A depth camera on the front of a field robot watches the crop rows ahead. It needs a holder on the steel saddle at the middle of the front cross member. Positions are from the axis of an M8 bolt on the saddle's vertical front face.

- The M8 bolt is already there and can clamp the holder too.
- Four M4 button heads, 7.6 mm across, stand out of the same face: 24 and 39 mm to one side, 7 above and below.
- Camera: 90 × 25 × 25 mm, about 70 g, with one 1/4-20 thread in the middle of its top. That point belongs 16 mm to the same side, about 22 forward and 45 down.
- It looks forward and 30° downward.
- Rain, mud and vibration; 10 a year.

The camera hangs from its top, so the holder is a plate on the saddle with a shelf below, bent to slope down at 30°. The shelf sets the view's slope, and the camera's screw goes through a 6.6 mm hole 25 mm along it.

The blank is 60 mm wide and centred on the camera, which would put it over the four M4 heads. I cut that upper quarter away, leaving about 4 mm beside the heads and 6 below. What remains above takes the M8 bolt in an 8.4 mm hole.

With 70 g to carry, 2 mm sheet is ample. Brass C260 takes the tight bend, but it can't stay bare as specified: in the wet it eats the zinc off the steel bolt and pits the camera's aluminium body. It must be painted all over before it is fitted. One laser cut and one bend make it. A single bolt leaves its level to friction, so it is squared up as the bolt is tightened. The camera's one screw leaves its heading to friction too, so the camera is set parallel to the shelf's front edge as that screw is tightened.

The model, in CadQuery:

```python
"""Camera bracket. x points forward and z up, from the middle of the cross member; the M8 bolt's axis meets the saddle's front face at (19.2, -16, 0)."""

import math
import cadquery as cq

CLEAR = {3: 3.4, 4: 4.5, 5: 5.5, 6: 6.6, 8: 9}  # ISO 273, medium
SLIP = 0.2  # room a side where one fabricated piece slides into another
COVER_T = 2
MEMBER_Z = 683
MEMBER_W = 30
MEMBER_H = 50
BOLT_HOLE = 8.4
SADDLE_W = 80
SADDLE_T = 4
SADDLE_BOLT_Y = -16
SADDLE_HALF = MEMBER_W / 2 + SLIP + SADDLE_T
CAMERA_BRACKET_LOW, CAMERA_TILT, CAMERA_SHELF, CAMERA_SCREW = 650, 30, 38, 25


def polar(r, angle):
    return r * math.cos(math.radians(angle)), r * math.sin(math.radians(angle))


low, top = CAMERA_BRACKET_LOW - MEMBER_Z, 14
out, down = polar(CAMERA_SHELF, -CAMERA_TILT)
tip_x, tip_z = polar(COVER_T, 90 - CAMERA_TILT)
inner_x = SADDLE_HALF + COVER_T
inner_z = low + COVER_T * math.tan(math.radians((90 - CAMERA_TILT) / 2))

bracket = (
    cq.Workplane("XZ", origin=(0, 30, 0))
    .polyline([
        (SADDLE_HALF, top),
        (SADDLE_HALF, low),
        (SADDLE_HALF + out, low + down),
        (SADDLE_HALF + out + tip_x, low + down + tip_z),
        (inner_x, inner_z),
        (inner_x, top),
    ])
    .close()
    .extrude(60)
)
bracket = bracket.edges(cq.selectors.NearestToPointSelector((SADDLE_HALF, 0, low))).fillet(2 * COVER_T)
bracket = bracket.edges(cq.selectors.NearestToPointSelector((inner_x, 0, inner_z))).fillet(COVER_T)

# clears the saddle's screws
bracket = bracket.cut(
    cq.Workplane("XY")
    .box(2 * COVER_T, SADDLE_W, MEMBER_H, centered=False)
    .translate((SADDLE_HALF, 0, -17))
)

bolt_hole = (
    cq.Workplane("YZ", origin=(SADDLE_HALF, SADDLE_BOLT_Y, 0))
    .circle(BOLT_HOLE / 2)
    .extrude(COVER_T)
)
camera_hole = (
    cq.Workplane("XY", origin=(SADDLE_HALF, 0, low))
    .transformed(rotate=(0, CAMERA_TILT, 0))  # under the bracket's shelf
    .center(CAMERA_SCREW, 0)
    .circle(CLEAR[6] / 2)
    .extrude(COVER_T)
)

result = bracket.cut(bolt_hole).cut(camera_hole)
```
